If a hose leaks inside a laser chiller, water must not reach the mains terminals on the side panel. Measured from the panel's inner face, the terminals reach 33 mm inwards, at heights of 85 to 105 mm above the bench, and two lagged vertical hoses begin at 61 mm; measured from an earthed duct wall that stands square to the panel, the terminals lie between 19 and 68 mm and the hoses' centres are at 31 and 65.5 mm. The shield may be carried by two M4 studs on that wall, 72 mm from the panel and 82 and 110 mm above the bench, and it has to fit between hose fittings, which sit on the panel right below the terminals and end at 55 mm height, and a serial connector that begins at 142 mm. 2,000 a year, all earthed.

Water can spray sideways from a hose, spray up from a hose fitting or run down from above, so the terminals need a wall, a floor and a roof. I fold them from one piece of 1.5 mm 5052 aluminium, which stays stiff on two studs and can be earthed through them.

The wall stands about 60 mm from the panel, just clear of the lagged hoses and some 25 mm behind the longest terminals, which leaves room for their wires. It reaches 72 mm out from the duct, past both hose centres and all the terminals.

The roof stops 1 mm short of the panel. It is 8 mm higher there than at the wall, so water runs back to the hose side, down the wall and off the fold at its foot. Total height is 60 mm, from 72 to 132 mm above the bench, between the hose fittings and the serial connector. A 20 mm tab folds along the duct and takes the studs in 4.5 mm holes.

Without a floor, the hose fittings, which end only 30 mm under the terminals, could spray up at them. The floor folds toward the panel from the wall's lower edge, from 15 to 72 mm out from the duct, and ends 4 mm short of the panel, clear of the mains inlet's lower screw. The mains wires leave beside it, along the duct; the wiring's designer is asked to keep them within 12 mm of the duct there, clear of the floor's edge. As the floor is longer than the wall is high, the roof is folded last, with a gooseneck punch.

Water running down the panel could also slip through the 1 mm gap behind the roof, so a strip of closed-cell foam, 3 mm thick, is stuck on top of the roof's edge, overhanging it by 2 mm to press against the panel.

CAD program (CadQuery, mm):

```python
"""Splash shield. Wall, floor and roof between the mains terminals and the wet parts

The bench is z = 0, the panel's inner face y = -93.5 and the duct wall's face x = 165.
"""

import cadquery as cq

T, BEND_R = 1.5, 1.5
BEND = T + BEND_R
HALF = 95
INNER = HALF - T
M4_CLEAR = 4.5
CORE_X = 100
GRILLE_W = 127
DUCT_REAR = CORE_X + GRILLE_W / 2
SHIELD_X, SHIELD_Y, SHIELD_Z = 237, -33.5, (72, 124)
Z = cq.Vector(0, 0, 1)

SHIELD_SEATS = [(SHIELD_Y + 12, z) for z in (SHIELD_Z[0] + 10, SHIELD_Z[1] - 14)]


def folded(plane, corners, start, end):
    """A strip with one left-hand fold, from start to end along the plane's normal; the metal lies left of the line through corners."""
    first, bend, last = [cq.Vector(p) for p in corners]
    a = Z.cross(bend - first).normalized()
    b = Z.cross(last - bend).normalized()
    inside = bend + (a + b) * (T / (1 + a.dot(b)))
    strip = (
        cq.Workplane(plane)
        .workplane(offset=start)
        .polyline([first, bend, last, last + b * T, inside, first + a * T])
        .close()
        .extrude(end - start)
    )
    for corner, radius in ((bend, BEND), (inside, BEND_R)):
        middle = cq.Plane.named(plane).toWorldCoords((corner.x, corner.y, (start + end) / 2))
        strip = strip.edges(cq.selectors.NearestToPointSelector(middle.toTuple())).fillet(radius)
    return strip


wall, (low, high) = DUCT_REAR + T, SHIELD_Z
# The upright stops 2 mm before the floor, which leaves a relief slot beside the floor's fold
upright = folded("XY", [(wall, SHIELD_Y + 20), (wall, SHIELD_Y - T), (wall + 13, SHIELD_Y - T)], low, high - 5)
# A foam strip, undrawn, shuts the gap between the roof and the panel
roof = folded("YZ", [(SHIELD_Y, low + 5), (SHIELD_Y, high), (1 - INNER, high + 8)], wall + 4, SHIELD_X)
# The mains wires pass between the floor and the duct
floor = folded("YZ", [(4 - INNER, low), (SHIELD_Y, low), (SHIELD_Y, high - 5)], wall + 15, SHIELD_X)
holes = (
    cq.Workplane("YZ", origin=(DUCT_REAR, 0, 0))
    .pushPoints(SHIELD_SEATS)
    .circle(M4_CLEAR / 2)
    .extrude(3 * T)
)

result = upright.union(roof).union(floor).cut(holes)
```
